Holds a small gearmotor upright over a cam in a floor-cleaning robot.

Datum: the cam's axis at the level of the two screw posts' tops; x and y as in the robot, z up, in mm.
- Posts for 2.6 screws: (−19.8, 1.7) and (−13.8, −14.3).
- Motor: gearbox 12 x 10 and 9 long, then a 15 long can. Two M1.6 holes 9 apart and a boss 4 across, 0.7 high, on its face. The long side of the gearbox lies at 112.5° to x.
- Shaft: 3 across, 9.5 long from the motor's face, pointing down. It must enter the cam's hub by at least 5; the hub's top is at z −1.6 and its hole ends at z −8.2.
- Nothing may reach below z −1.5, where the cam turns.
- Torque: 0.15 N·m, 0.4 peak, both ways.
- Damp air; 200,000 a year.

The motor has to stand over the cam while both posts lie to one side, so the bracket is a plate with two arms and a socket. The plate is 2 mm thick and lies on the posts. That puts the shaft's tip at z −7.5, 5.9 mm inside the hub and clear of the end of its hole.

At 0.4 N·m the two screws, 17.1 mm apart, take 400 / 17.1 = 23 N each. The arms are 7 mm wide. Even if one carried the whole torque, the stress would be 400 / (2 × 7² / 6) = 24 MPa, low for glass-filled PA6.

The motor's two M1.6 screws should not carry the twist alone. A socket with walls 1.2 to 1.5 mm thick, thinning to 0.9 mm at the top of its corners, rises 12 mm round the gearbox. Its lowest 3 mm fit with 0.1 mm a side, and above that it widens so the motor drops in. A 4.1 mm hole centres the motor's boss.

Everything draws vertically, so a two-plate mould is enough.

CAD program (build123d, mm):

```python
"""Cam bracket, drawn in the robot's axes: the brief's datum is at (-129.2, 64.3, 39)."""

import math
from build123d import *

DRAFT = 0.6
WALL = 2.0
LEAD_IN = 0.4  # chamfer at the mouth of a seat, and on what goes into it
LARGE, MEDIUM, SMALL = 2.9, 2.6, 2.2  # thread-forming screws
CLEAR = {LARGE: 3.2, MEDIUM: 2.9, SMALL: 2.5}
MOP = (66, 96)
SWING_R = 65
SWING_HOME = 66
SWING_OUT = 46.5
CAM_REACH = 46
CAM_BEARING = 143
BRACKET_Z = 39
BRACKET_POSTS = [(-149, 66), (-143, 50)]
ADD = Mode.ADD
CUT = Mode.SUBTRACT


def polar(radius, angle, about=(0, 0)):
    return (about[0] + radius * math.cos(math.radians(angle)), about[1] + radius * math.sin(math.radians(angle)))


def bearing_of(a, b):
    """The direction from a to b, in degrees."""
    return math.degrees(math.atan2(b[1] - a[1], b[0] - a[0]))


def both(*points):
    """Each point and its twin with x reversed."""
    return [(side * p[0], *p[1:]) for p in points for side in (1, -1)]


def disc(d, at=(0, 0)):
    return Face(Wire.make_circle(d / 2, Plane(origin=(*at, 0))))


def shape(*corners, r=0):
    """A closed outline. A corner is (x, y) or (x, y, radius); ("arc", x, y) between two corners bends that side through the point."""
    edges, ends, n = [], [], len(corners)
    for k, c in enumerate(corners):
        before, after = corners[k - 1], corners[(k + 1) % n]
        if c[0] == "arc":
            ends.append(None)
            continue
        p, radius = Vector(c[:2]), c[2] if len(c) > 2 else r
        if radius and "arc" not in (before[0], after[0]):
            u, v = (Vector(before[:2]) - p).normalized(), (Vector(after[:2]) - p).normalized()
            half = math.acos(u.dot(v)) / 2
            ends.append((p + u * (radius / math.tan(half)), p + (u + v).normalized() * (radius / math.sin(half) - radius), p + v * (radius / math.tan(half))))
        else:
            ends.append((p, None, p))
    for k, end in enumerate(ends):
        if end is None:
            continue
        if end[1] is not None:
            edges.append(Edge.make_three_point_arc(*end))
        after = ends[(k + 1) % n]
        if after is None:
            edges.append(Edge.make_three_point_arc(end[2], corners[(k + 1) % n][1:], ends[(k + 2) % n][0]))
        elif (after[0] - end[2]).length > 1e-6:
            edges.append(Edge.make_line(end[2], after[0]))
    face = Face(Wire(edges))
    return face if face.normal_at().Z > 0 else -face


def rect(x0, x1, y0, y1, r=0):
    return shape((x0, y0), (x1, y0), (x1, y1), (x0, y1), r=r)


def bar(a, b, width, r=0):
    """A strip from a to b."""
    return Pos(*a) * Rot(0, 0, bearing_of(a, b)) * rect(0, math.dist(a, b), -width / 2, width / 2, r)


def prism(sketch, start, end, taper=DRAFT, on=Plane.XY):
    """The sketch, true at height start, run to height end and narrowing by the taper."""
    face = Pos(0, 0, start) * sketch
    solid = Solid.extrude(face, (0, 0, end - start))
    if taper:
        sides = [f for f in solid.faces() if abs(f.normal_at().Z) < 0.01]
        solid = solid.draft(sides, Plane(origin=(0, 0, start), z_dir=(0, 0, math.copysign(1, end - start))), taper)
    return on * solid


def pad(sketch, start, end, taper=DRAFT, on=Plane.XY, mode=ADD):
    """Extrudes a sketch, or a list of them, with draft."""
    add([prism(s, start, end, taper, on) for s in (sketch if isinstance(sketch, list) else [sketch])], mode=mode)


def pocket(sketch, start, end, taper=DRAFT, on=Plane.XY):
    pad(sketch, start, end, taper, on, CUT)


def holes(places, d, start, end, taper=0, on=Plane.XY):
    pocket([disc(d, at) for at in places], start, end, taper, on)


def lathe(*profile, at=(0, 0), r=0):
    """A solid of revolution about Z from corners (radius, z)."""
    return Pos(*at) * Solid.revolve(Plane.XZ * shape(*profile, r=r), 360, Axis.Z)


def seats(places, d, mouth, floor, edge=LEAD_IN):
    """Bores that a pin, bush or bearing is pushed into, with a lead-in at the mouth."""
    throat = mouth + math.copysign(edge, floor - mouth)
    add([lathe((0, mouth), (d / 2 + edge, mouth), (d / 2, throat), (d / 2, floor), (0, floor), at=at) for at in places], mode=CUT)


def spot(place, x=0, y=0, z=0):
    return [round(v, 3) for v in (place * Pos(x, y, z)).position]


RIGHT_MOP = (-MOP[0], MOP[1])
SWING = polar(-SWING_R, SWING_HOME, RIGHT_MOP)
CAM = polar(CAM_REACH, CAM_BEARING, SWING)


def centred(size, r=0, grow=0, at=(0, 0)):
    return rect(at[0] - size[0] / 2 - grow, at[0] + size[0] / 2 + grow, at[1] - size[1] / 2 - grow, at[1] + size[1] / 2 + grow, r and r + grow)


CAM_MOTOR_HOLES = both((4.5, 0))  # N20 gearmotor: two M1.6 holes 9 apart

turn = Pos(*CAM) * Rot(0, 0, SWING_HOME + SWING_OUT)
with BuildPart() as bracket:
    pad([bar(CAM, at, 7) for at in BRACKET_POSTS] + [disc(7, at) for at in BRACKET_POSTS] + [turn * centred((12, 10), 0.4, 1.6)], BRACKET_Z, BRACKET_Z + WALL, 0)
    pad(turn * centred((12, 10), 0.4, 1.6), BRACKET_Z + WALL, BRACKET_Z + 14)
    pocket(turn * centred((12, 10), grow=0.3), BRACKET_Z + 14, BRACKET_Z + 5)
    pocket(turn * centred((12, 10), grow=0.1), BRACKET_Z + 5, BRACKET_Z + WALL, 0)
    seats([CAM], 4.1, BRACKET_Z + WALL, BRACKET_Z, 0.3)
    holes([spot(turn, *at)[:2] for at in CAM_MOTOR_HOLES], 1.8, BRACKET_Z, BRACKET_Z + WALL)
    holes(BRACKET_POSTS, CLEAR[MEDIUM], BRACKET_Z, BRACKET_Z + WALL)

result = bracket.part
```
